The crank plate turns the pull of a clay thrower's main spring into the swing of its arm. Datum: the shaft axis, with x right and y forward when the arm is latched.

The shaft, 16 mm in diameter at this plate, stands at (0, 0). A 16 mm crank pin stands at (-33, 51). Both are steel, end 2 mm below the plate's top face and hang downward from there. The spring pulls on the pin 22 mm below the plate's underside, with at most 800 N.

The aluminium arm lies on top. Three M8 bolts hold it, at x = -10.5 and y = -16, 22 and 60; they reach 8 mm below the arm's underside. To the right of the shaft, the wall of a T-slot runs along the arm's underside: its near face is at x = 13, and it reaches 5.8 mm down. Every throw reverses the load, and the plate gets wet. Build quantity is 3,000 a year.

The pull acts well below the plate, so it bends the plate as well as turning it. To the plate's middle the lever is 26 mm with 8 mm material: 800 x 26 = 21 N·m. Across a 25 mm wide band next to the pin that gives 78 MPa, low enough for S235 under a load that reverses.

The 8 mm thickness also matches the reach of the arm's bolts, which screw straight into M8 threads in the plate.

Shaft and pin stand in 16.2 mm holes and are welded on both faces, so the bending does not rest on one weld. They end 2 mm below the top face, and the upper weld fills that recess no higher than flush, so that the arm lies flat. The outline is drawn 12.5 mm round the holes' centres and the area between them (at the front bolt, round a point 2 mm to its right), and no more, since this plate swings with the arm and clears the T-slot's wall by only 0.5 mm. It is laser cut, tapped, welded and zinc plated.

The part in CadQuery (millimetres):

```python
"""Crank plate. z = 0 lies 2 mm above its top face, on the arm's upper surface."""

import cadquery as cq

TRAY_T = 2
ROOT_BOLTS = [(-10.5, -16 + 38 * k) for k in range(3)]
CRANK_T, CRANK_AT, CRANK_RIM = 8, (-33, 51), 12.5
CRANK_Z = -TRAY_T - CRANK_T
PIN_BODY = 16

plate = (
    cq.Workplane("XY", origin=(0, 0, CRANK_Z))
    .polyline([ROOT_BOLTS[0], (0, 0), (ROOT_BOLTS[2][0] + 2, ROOT_BOLTS[2][1]), CRANK_AT])
    .close()
    .offset2D(CRANK_RIM)
    .extrude(CRANK_T)
    .pushPoints([(0, 0), CRANK_AT])
    .circle(PIN_BODY / 2 + 0.1)
    .cutBlind(CRANK_T)
    .pushPoints(ROOT_BOLTS)
    .circle(4)  # M8
    .cutBlind(CRANK_T)
)

result = plate
```
